This member stiffens one long edge of a welding table's 10 mm steel top, 800 mm wide, and is stitch-welded to it. Take x from mid length.

- At each end it meets an end member 25 mm wide and 50 mm deep, centred on x = ±975, to form a closed welded corner.
- At x = 0 a hollow cross member, 25 mm wide and vented to the air, is welded to the inner face.
- M6 screws come down through the top on the centreline at x = 0, ±400 and ±800, and need a full thread.
- The plate's edge is 25 mm outside the centreline. A row of 16.15 mm tool holes runs 25 mm inside it and must stay open.

Two members and the plate together carry a bending moment of 2.0 kNm at mid length. Air must escape while the frame is welded shut. We build 600 a year.

A stock S355 tube, 50 mm deep, 25 mm wide and 3 mm thick, matches the end members and stays 4.4 mm clear of the tool holes. Welded to the plate, two such rails give about 94 cm⁴, and their lower edges see about 115 N/mm², a third of yield.

The ends are sawn at 45°, 1975 mm long on the outer face, so the corners close without caps. A 3 mm wall holds only three turns of M6, too few for a screw that has to draw the rail to the plate. Five 9 mm seats, lightly countersunk, therefore take flush rivet nuts. They are drilled on the welded frame, spotted through the plate, so welding scatter does not matter.

One 6 mm vent in the inner wall at mid length opens into the cross member. The outer face stays whole.

The part in FreeCAD (millimetres):

```python
"""Long rail."""

import FreeCAD as App
import Part
from FreeCAD import Vector

LENGTH = 2000
SCREW_INSET = 25
SCREW_PITCH = 400
SIDE_SCREWS = 5
RAIL_W, RAIL_H = 25, 50
RAIL_WALL, RAIL_R = 3, 5
VENT = 6  # lets the air out of a tube as it is welded shut
RIVET_NUT = {6: (9, 10, 13), 8: (11, 12, 14)}  # hole, flush head, length as set
RAIL_X = LENGTH / 2 - SCREW_INSET


def row(count, pitch):
    """Evenly spaced places about zero."""
    return [(k - (count - 1) / 2) * pitch for k in range(count)]


def rounded_bar(length, width, height, radius):
    """Solid bar along X, about its middle, its long edges rounded."""
    bar = Part.makeBox(length, width, height, Vector(-length / 2, -width / 2, -height / 2))
    long_edges = [e for e in bar.Edges if e.BoundBox.XLength > length / 2]
    return bar.makeFillet(radius, long_edges)


def tube(length, width, height, wall, radius):
    """Hollow section along X, about its middle."""
    outer = rounded_bar(length, width, height, radius)
    inner = rounded_bar(length, width - 2 * wall, height - 2 * wall, radius - wall)
    return outer.cut(inner)


def mitred_rail(half, screws):
    """A side of the frame, its outer face toward -Y, with seats for M6 rivet nuts on top."""
    hole, head, _ = RIVET_NUT[6]
    outside = 2 * half + RAIL_W
    x_out = outside / 2
    x_in = x_out - RAIL_W
    y = RAIL_W / 2
    mitre = Part.Face(Part.makePolygon([
        Vector(-x_out, -y, -RAIL_H),
        Vector(x_out, -y, -RAIL_H),
        Vector(x_in, y, -RAIL_H),
        Vector(-x_in, y, -RAIL_H),
        Vector(-x_out, -y, -RAIL_H),
    ])).extrude(Vector(0, 0, 2 * RAIL_H))
    rail = tube(outside, RAIL_W, RAIL_H, RAIL_WALL, RAIL_R).common(mitre)

    down = Vector(0, 0, -1)
    for x in row(screws, SCREW_PITCH):
        top = Vector(x, 0, RAIL_H / 2)
        rail = rail.cut(Part.makeCylinder(hole / 2, RAIL_H / 2, top, down))
        rail = rail.cut(Part.makeCone(head / 2, 0, head / 2, top, down))
    return rail


rail = mitred_rail(RAIL_X, SIDE_SCREWS)
# the frame vents through the cross rail
vent = Part.makeCylinder(VENT / 2, RAIL_W / 2, Vector(0, 0, 0), Vector(0, 1, 0))

result = rail.cut(vent)
Part.show(result)
```
